This is the outward half of a toy robot's left forearm; 100,000 a year. Datum: elbow axis and the arm's mid-plane, where the inner half meets it.

- The upper arm has a 7.4 bore through its elbow, 7.6 either side of the mid-plane, in a 36 round. Above that it is 24 deep. An 8 × 1.5 rubber ring round the elbow axis, squeezed to 1.25 between upper arm and inner half, presses the arm against this half. The elbow bends 0 to 80°, with stops.
- The inner half offers a 7.1 socket on the elbow axis, floor 9.65 beyond the mid-plane, and a seat for a 4.4 boss 35.4 down, 8 back. Both take 2.3 screws from its side. Its rim has a rebate for a lip, 0.95 deep and 0.9 in from the outside, except round elbow and wrist.
- The fist turns on an 8.8 neck, 1 ahead. It runs from 43.2 down up to a 12.4 flange at 39.35, over a 9 × 1.5 rubber ring. Its lug needs a stop at 90°.
- A shield rests 18.5 out. Its 3.8 pegs, on the elbow axis and 18 below, reach to 11 and 9.2 from the mid-plane. The upper one is split and must hold at about 3 N.

Elbow pin and upper shield socket want the same axis, so I nest them. This half carries the pin, about 7 mm across, through the upper arm into the inner half's socket. Its outer end is hollow for the shield's split peg and its far end has the screw's pilot, with 2 mm of plastic between them. Closer than 13 mm to the mid-plane the socket narrows and squeezes the prongs by 0.15 mm. The lower socket is plain and only stops the shield turning.

The shell is injection-moulded ABS with 1.8 mm walls, drawn outward. An open notch clears the upper arm's round, and its two edges stop the elbow at 0 and 80°.

At the bottom, half a collar holds the wrist. Its bore is 9.3 mm and its seat 40.6 mm down, so the 1.5 mm ring is squeezed to 1.25 mm. A rib tied to the lower screw boss stops the fist's lug.

The model, in CadQuery:

```python
"""Left forearm outer."""

import math
import cadquery as cq

WALL = 1.8  # of all shells
LEAN = math.tan(math.radians(1.5))  # draft of sculpted faces
TAPER = math.tan(math.radians(0.75))  # draft of bosses, ribs and bores
SHUT_OFF = math.tan(math.radians(3))  # draft of deep openings, where core and cavity shut on each other
PILOT_D = 1.8
PILOT_L = 7
BOSS_D = 4.4
SPIGOT = 0.8  # how far a boss enters its well's floor
FIT = 0.1  # play of a located moulding, each side
RUN = 0.25  # play of a running moulding
LIP_LAND, LIP_H = 0.9, 0.8  # a lip on one shell enters a rebate in the other, behind this much of its wall
ELBOW = (0, -48)  # y, z from the shoulder, along the arm
WRIST = (-1, -91)
ARM_DEPTH = 12
BARREL_W = 7.6
NOTCH_D = 38.6
ELBOW_RANGE, ELBOW_PIN_D, ELBOW_RING = 80, 7, (8, 1.5)  # O-ring 8 x 1.5
SQUEEZE = 0.25  # of the friction rings at elbow and wrist
FOREARM = (
    (-87, -14.6, -14.3, 6.8, -10, 11.6, 10, 11.2, 14),
    (-81, -14.8, -14.5, 7, -10, 12, 10.5, 11.6, 15),
    (-72, -16.8, -16.5, 7.3, -11.5, 13, 13.5, 12.5, 19),
    (-62, -21, -20.7, 8, -15.5, 14, 16, 13.5, 22.5),
    (-54, -22.2, -21.9, 9.4, -17.2, 14.5, 17.5, 14, 24),
    (-42, -21.2, -20.9, 10.2, -16.4, 14.3, 17.5, 14, 24),
)
FOREARM_BOWS = (0, 0.02, 0.03, 0.1)
ELBOW_SPUR = ((-50, 7.4, 7.8, 13.2, 17, 13.2, 23.2), (-42, 7.4, 7.8, 13.2, 17, 13.2, 23.2), (-31, 8.6, 9, 12.2, 15, 12.2, 20))  # behind the upper arm, as its stop
CUFF = ((-91, -17.2, -16.8, 7, -11, 12.6, 11, 12.2, 17.6), (-78.4, -20.2, -19.7, 7.6, -12.4, 13.8, 13, 13.4, 20.2))
CUFF_BOWS = (0.02, 0.1, 0.02, 0.15)
CUFF_SCALLOP = [(-24, -85), (-16.8, -82.4), (-11.6, -76.6), (-11.6, -72), (-24, -72)]  # scooped out of its front; the first three points are an arc
CUFF_WING, CUFF_WING_T = [(-16.2, -83.6), (-11.4, -79.2), (14.8, -79.2), (12.8, -90.2), (-14.6, -90.2)], 0.9  # stepped up on either side
CUFF_SCREW = (8, -83.4)
ELBOW_DISC_D, ELBOW_DISC_X, ELBOW_CHEEK = 25, 18.5, (28, 15.2)  # the cheek is the round step under the disc: diameter, face
SOCKETS = [ELBOW, (0, -66)]
SOCKET_D = 4
PEG_PRESS = 0.15
THROAT_X = 13
WRIST_D, WRIST_FACE, WRIST_SEAT, WRIST_RING, WRIST_FLANGE_D, WRIST_FLANGE_T = 8.8, -91.2, -88.6, (9, 1.5), 12.4, 1.6  # O-ring 9 x 1.5
WRIST_LUG = 2.4
WRIST_FLANGE = WRIST_SEAT + WRIST_RING[1] - SQUEEZE
ELBOW_RING_FACE = BARREL_W + ELBOW_RING[1] - SQUEEZE


def corners(row):
    """The outline of a row as (v, w). A row reads: station, rim, v, w, v, w, ..., rim."""
    return [(row[1], 0), *zip(row[2:-1:2], row[3:-1:2]), (row[-1], 0)]


def slopes(rows, k, ruled):
    """The slope of each size at both ends of the stretch that follows row k."""
    def rate(i, j):
        i = min(max(i, 0), len(rows) - 2)
        return (rows[i + 1][j] - rows[i][j]) / (rows[i + 1][0] - rows[i][0])

    def slope(i, j):
        if ruled:
            return rate(k, j)
        p, q = rate(i - 1, j), rate(i, j)
        return 2 * p * q / (p + q) if p * q > 0 else 0

    return [(slope(k, j), slope(k + 1, j)) for j in range(1, len(rows[0]))]


def between(rows, s, ruled):
    """The row at station s, on curves through the given rows that never overshoot them."""
    s = min(max(s, rows[0][0]), rows[-1][0])
    k = max(i for i in range(len(rows) - 1) if rows[i][0] <= s)
    h = rows[k + 1][0] - rows[k][0]
    t = (s - rows[k][0]) / h
    a, b, c, d = (1 + 2 * t) * (1 - t) ** 2, t * (1 - t) ** 2 * h, t * t * (3 - 2 * t), t * t * (t - 1) * h
    return [s, *(a * p + b * m + c * q + d * n for p, q, (m, n) in zip(rows[k][1:], rows[k + 1][1:], slopes(rows, k, ruled)))]


def handles(p, q, bow):
    """Bezier handles of the side from p to q, bowed by a share of its length."""
    v = (p[0] + q[0]) / 2 - 2 * bow * (q[1] - p[1])
    return [(min(max(v, p[0]), q[0]), (p[1] + q[1]) / 2 + 2 * bow * (q[0] - p[0]))] if bow else []


def body(rows, bows, wall=0.0, ruled=False):
    """Half a sculpted body with its draft; with a wall, the room inside it (a negative wall grows it). It reaches a little past its seam."""
    first, last = rows[0][0], rows[-1][0]

    def extents(s):
        points = corners(between(rows, s, ruled))
        return -points[0][0], points[-1][0], max(w for _, w in points)

    def walled(s):
        reach = []
        for k in range(-12, 13):
            angle = k * math.pi / 24
            u = s + wall * math.sin(angle)
            if first - 1e-6 <= u <= last + 1e-6:
                d = abs(wall) * math.cos(angle)
                reach.append([e - d if wall > 0 else e + d for e in extents(u)])
        return [min(side) if wall > 0 else max(side) for side in zip(*reach)]

    inset = wall if wall > 0 else 0.8 * wall
    fine = [(s, *walled(s)) for s in (first + inset + (last - first - 2 * inset) * k / 160 for k in range(161))]
    fine = [(s, a, b, c) for s, a, b, c in fine if a + b > 1.5 and c > 0.8]
    if ruled:
        stations = [fine[0][0], *(row[0] for row in rows if fine[0][0] + 0.5 < row[0] < fine[-1][0] - 0.5), fine[-1][0]]
    else:
        run = [0]
        for a, b in zip(fine, fine[1:]):
            run.append(run[-1] + math.hypot(b[0] - a[0], max(abs(v - u) for u, v in zip(a[1:], b[1:]))))
        count = min(max(round(run[-1] / 4), 9), 26)
        stations = [fine[min(range(len(run)), key=lambda i: abs(run[i] - run[-1] * k / count))][0] for k in range(count + 1)]

    sections, middle, under = [], (first + last) / 2, 0.3 + 0.1 * (wall + 4)
    for s in stations:
        points, (a0, b0, c0), (a, b, c) = corners(between(rows, s, ruled)), extents(s), walled(s)
        steep = min(math.hypot(1, max(abs(u - v) for u, v in zip(extents(s - 1)[:2], extents(s + 1)[:2])) / 2), 2.5)

        def spot(v, w):
            w = w * c / c0 if w > 0 else -under
            lean = min(steep * LEAN, 0.3 * (a + b) / c) * w
            v = -a + lean + (v + a0) / (a0 + b0) * (a + b - 2 * lean)
            return cq.Vector(w, v, s - (s - middle) * 2 * LEAN * w / (last - first))

        sides = [[spot(*point) for point in (p, *handles(p, q, bow), q)] for p, q, bow in zip(points, points[1:], bows)]
        sides.append([sides[-1][-1], sides[0][0]])
        sections.append(cq.Wire.assembleEdges([cq.Edge.makeBezier(side) for side in sides]))
    return cq.Workplane(obj=cq.Solid.makeLoft(sections, ruled))


def beyond():
    """All that lies on the far side of the seam."""
    return cq.Workplane("YZ").rect(800, 800).extrude(-100)


def spread(outline, distance):
    """A polygon moved outward."""
    area = sum(p[0] * q[1] - q[0] * p[1] for p, q in zip(outline, [*outline[1:], outline[0]]))
    moved = []
    for o, p, q in zip([outline[-1], *outline], outline, [*outline[1:], outline[0]]):
        m, n = (cq.Vector(a[1] - b[1], b[0] - a[0], 0).normalized() for a, b in ((o, p), (p, q)))
        step = (m + n) * (-math.copysign(1, area) * distance / (1 + m.dot(n)))
        moved.append((p[0] + step.x, p[1] + step.y))
    return moved


def turned(at, profile):
    """A round solid about "x" through at (y, z); the profile is (diameter, level)."""
    points = [(0, profile[0][1]), *((d / 2, level) for d, level in profile), (0, profile[-1][1])]
    plane = cq.Plane(origin=(0, *at), xDir=(0, 1, 0), normal=(0, 0, -1))
    return cq.Workplane(plane).polyline(points).close().revolve(360, (0, 0, 0), (0, 1, 0))


def post(at, tip, root, d):
    """A drafted post: d at its tip, wider toward its root."""
    return turned(at, [(d, tip), (d + 2 * TAPER * abs(root - tip), root)])


def rib(u, v, tip, root):
    """A drafted rib, whose size is given at its tip."""
    wide, high, grow = u[1] - u[0], v[1] - v[0], 2 * TAPER * (root - tip)
    return (
        cq.Workplane("YZ", origin=(tip, sum(u) / 2, sum(v) / 2))
        .rect(wide, high)
        .workplane(offset=root - tip)
        .rect(wide + grow, high + grow)
        .loft(ruled=True)
    )


def lip(bodies, gaps):
    """The lip below the seam, still solid; gaps are (y, z) ranges within which the rim stays plain."""
    seam = cq.Face.makePlane(800, 800, cq.Vector(0, 0, 0), cq.Vector(1, 0, 0))
    slabs = cq.Workplane()
    for part in bodies:
        for face in seam.intersect(part.val()).Faces():
            slabs = slabs.add(cq.Solid.extrudeLinear(face, cq.Vector(-LIP_H, 0, 0)))
    slabs = slabs.combine()
    for u, v in gaps:
        slabs = slabs.cut(cq.Workplane("YZ").center(sum(u) / 2, sum(v) / 2).rect(u[1] - u[0], v[1] - v[0]).extrude(3, both=True))
    return slabs


def pilot(at, face):
    """The pilot hole of a tapping screw, with its lead-in, from a face into a boss."""
    return turned(at, [(PILOT_D + 0.6, face - 1), (PILOT_D + 0.6, face), (PILOT_D, face + 0.4), (PILOT_D - 2 * TAPER * PILOT_L, face + PILOT_L)])


def polar(centre, radius, degrees):
    return centre[0] + radius * math.cos(math.radians(degrees)), centre[1] + radius * math.sin(math.radians(degrees))


def cuff(wall=0.0):
    return body(CUFF, CUFF_BOWS, wall, True)


def cuff_scallop(wall=0.0):
    start, end = -3, 20
    near = spread(CUFF_SCALLOP, wall)
    far = spread(near, LEAN * (end - start))
    return (
        cq.Workplane("YZ", origin=(start, 0, 0))
        .moveTo(*near[0]).threePointArc(near[1], near[2]).lineTo(*near[3]).lineTo(*near[4]).close()
        .workplane(offset=end - start)
        .moveTo(*far[0]).threePointArc(far[1], far[2]).lineTo(*far[3]).lineTo(*far[4]).close()
        .loft(ruled=True)
    )


def forearm_bodies(wall=0.0):
    return [body(FOREARM, FOREARM_BOWS, wall), body(ELBOW_SPUR, (0, 0.02, 0.1), wall, True), cuff(wall).cut(cuff_scallop(wall))]


def elbow_disc(wall=0.0):
    (round_d, face), d, x = ELBOW_CHEEK, ELBOW_DISC_D, ELBOW_DISC_X
    cheek_side = [(round_d + 0.5 - 2 * wall, BARREL_W - 1), (round_d - 2 * wall, face - wall)]
    if wall:
        return turned(ELBOW, [*cheek_side, (d - 1 - wall, face - wall), (d - 8 - wall, x - 0.4 - wall)])
    return turned(ELBOW, [*cheek_side, (d - 1, face), (d - 8, x), (d - 12, x), (d - 14, x - 1)])


def elbow_notch():
    """The room in which the upper arm swings; its two edges are the elbow's stops."""
    def section(x):
        reach, stop = 30 - SHUT_OFF * x, ARM_DEPTH + 0.03 - SHUT_OFF * x
        front = polar(ELBOW, stop, 180 + ELBOW_RANGE)
        return [(stop, ELBOW[1] + reach), (-reach, ELBOW[1] + reach), polar(front, reach, 90 + ELBOW_RANGE), front, (stop, ELBOW[1])]

    wide = BARREL_W + RUN
    swing = (
        cq.Workplane("YZ", origin=(-2, 0, 0))
        .polyline(section(-2)).close()
        .workplane(offset=wide + 2)
        .polyline(section(wide)).close()
        .loft(ruled=True)
    )
    return [swing, turned(ELBOW, [(NOTCH_D + 0.4, -2), (NOTCH_D, wide)])]


def socket_d(x):
    """The diameter of a tapered socket, at x from the arm's middle."""
    return SOCKET_D - 2 * TAPER * (ELBOW_DISC_X - x)


def wrist_bore():
    r = WRIST_D / 2 + RUN
    return (
        cq.Workplane("XZ", origin=(0, WRIST[0], 0))
        .polyline([(0, WRIST_FACE - 1), (-r, WRIST_FACE - 0.1), (-r, WRIST_SEAT + 0.5), (0, WRIST_SEAT + 0.5)])
        .close()
        .revolve(360, (0, 0, 0), (0, 1, 0))
    )


def forearm_outer():
    """The outer shell of a forearm, lying toward +x."""
    lug = WRIST_FLANGE + WRIST_FLANGE_T
    keep = [
        post(CUFF_SCREW, -2 - SPIGOT, 43, BOSS_D),
        rib((WRIST[0] + WRIST_LUG + 0.04, CUFF_SCREW[0]), (lug + 0.5, lug + 2.4), 2.8, 20),  # wrist stop, tied to the screw's boss
        rib((WRIST[0] - 7, WRIST[0] + 7), (WRIST[1], WRIST_SEAT - 0.06), -2, 20),  # seat of the wrist ring
        post(SOCKETS[1], BARREL_W + RUN, 20, SOCKET_D + 2.8),
    ]

    # the outside, with the cuff's raised armour
    wing = cq.Workplane("YZ", origin=(-3, 0, 0)).polyline(CUFF_WING).close().extrude(63)
    shell, *others = forearm_bodies()
    for part in (*others, elbow_disc(), cuff(-CUFF_WING_T).intersect(wing)):
        shell = shell.union(part)
    collar = cq.Workplane("XY", origin=(0, WRIST[0], WRIST_FACE)).circle((WRIST_FLANGE_D + 1.2) / 2).extrude(WRIST[1] + 1 - WRIST_FACE)
    shell = shell.union(collar).cut(beyond())

    # the lip, and the room inside, which leaves bosses and ribs standing
    gaps = [((-30, 30), (-95, WRIST_SEAT + 0.6)), ((-30, ARM_DEPTH + 3), (-68, -25))]
    shell = shell.union(lip(forearm_bodies(LIP_LAND + FIT), gaps))
    room = cq.Workplane()
    for part in (*forearm_bodies(WALL), elbow_disc(WALL)):
        room = room.add(part)
    room = room.combine()
    for part in keep:
        room = room.cut(part.cut(beyond()))
    shell = shell.cut(room)
    for notch in elbow_notch():
        shell = shell.cut(notch)

    # the screw boss's tip and the elbow's pin
    end = -ELBOW_RING_FACE - SPIGOT
    shell = shell.union(post(CUFF_SCREW, -SPIGOT, 1, BOSS_D))
    shell = shell.union(turned(ELBOW, [
        (ELBOW_PIN_D - 0.7, end),
        (ELBOW_PIN_D - 0.1, end + 0.3),
        (ELBOW_PIN_D + 0.25, BARREL_W),
        (ELBOW_PIN_D + 3, BARREL_W),
        (ELBOW_PIN_D + 3.3, ELBOW_DISC_X - WALL),
    ]))

    holes = [
        pilot(CUFF_SCREW, -SPIGOT),
        pilot(ELBOW, end),
        turned(SOCKETS[1], [(socket_d(x), x) for x in (5, 20)]),
        turned(ELBOW, [
            *((socket_d(x) - 2 * FIT - PEG_PRESS, x) for x in (-0.6, THROAT_X)),
            *((socket_d(x), x) for x in (THROAT_X + 0.3, ELBOW_DISC_X - 1.4)),
            (SOCKET_D + 0.8, ELBOW_DISC_X - 1),
            (SOCKET_D + 0.8, 20),
        ]),
        wrist_bore(),
    ]
    for hole in holes:
        shell = shell.cut(hole)
    return shell


result = forearm_outer()
```
